- Keeps a lift screw's pair of angular-contact bearings in their seat when the screw is pushed upward.
- Datum: the screw's axis and the top face of the bearing plate.
- The bearings, 12 x 28 x 8 each, fill a 16 mm deep seat, level with the plate. The outer ring's lip is 23 across inside, the inner ring 17 outside.
- A lock nut turns on the screw: 17 across for the first 3 mm, then 22.7 over its corners.
- Four M4 threads on a 40 mm circle, at 45° to the plate's edges.
- A pulley turns 9 mm above the plate.
- Upward load: 2,000 N at the lift's peak.
- 100 a year, indoors.

It must press on the outer ring only. A 24 mm bore laps that ring by 2 mm all round, stays clear of the inner ring, and lets the lock nut turn inside it.

The outside is a 42 mm square with rounded corners, which puts metal round the four screws without the waste of a full disc. Flat plate is enough: laser-cut, tumbled and zinc plated.

By itself, though, it may not reach the ring. Each bearing may be up to 0.12 mm narrow, so the pair can lie 0.24 mm below the plate, and the screw would jump by that much when its load turns upward. So a shim ring, 24 x 28, goes on the outer ring, picked so that it stands 0.01 to 0.03 mm proud of the plate before the retainer is screwed down.

Thickness follows from the load. Each screw takes 2,000 / 4 = 500 N. The plate is weakest straight across the bore, midway between the screws, where two strips of (42 - 24) / 2 = 9 mm are left. On either side of that line two screws hold 1,000 N at 14.1 mm from it, and half the bearing's ring presses with 1,000 N at 8.3 mm. So 3 mm of steel sees 1,000 x (14.1 - 8.3) / (18 x 3² / 6) = 215 MPa. Mild steel yields at 235, which leaves only 9% in hand at the lift's peak: too little. So the plate is cut from S355, which yields at 355 and is loaded to 61%. With button heads the height is 5.2 mm, and the pulley keeps nearly 4 mm of air.

The part in OpenSCAD (millimetres):

```openscad
// Bearing retainer, cut from S355. A picked shim ring, 24 x 28, goes under it on the bearing's outer ring.

$fn = 96;

CLEAR_M4 = 4.5;  // ISO 273

side = 42;
corner_r = 6;
thickness = 3;
bore = 24;
bolt_pcd = 40;
bolt_count = 4;
eps = 0.01;

module centred(length, width, r) {
    offset(r) square([length - 2 * r, width - 2 * r], center = true);
}

// Places its children evenly on a pitch circle.
module on_circle(pcd, count, start = 0) {
    for (k = [0 : count - 1])
        rotate(start + 360 * k / count) translate([pcd / 2, 0]) children();
}

module retainer_bolts() {
    on_circle(bolt_pcd, bolt_count, 45) children();
}

module ring() {
    difference() {
        linear_extrude(thickness) centred(side, side, corner_r);
        translate([0, 0, -eps]) cylinder(d = bore, h = thickness + 2 * eps);
        retainer_bolts()
            translate([0, 0, -eps]) cylinder(d = CLEAR_M4, h = thickness + 2 * eps);
    }
}

ring();
```
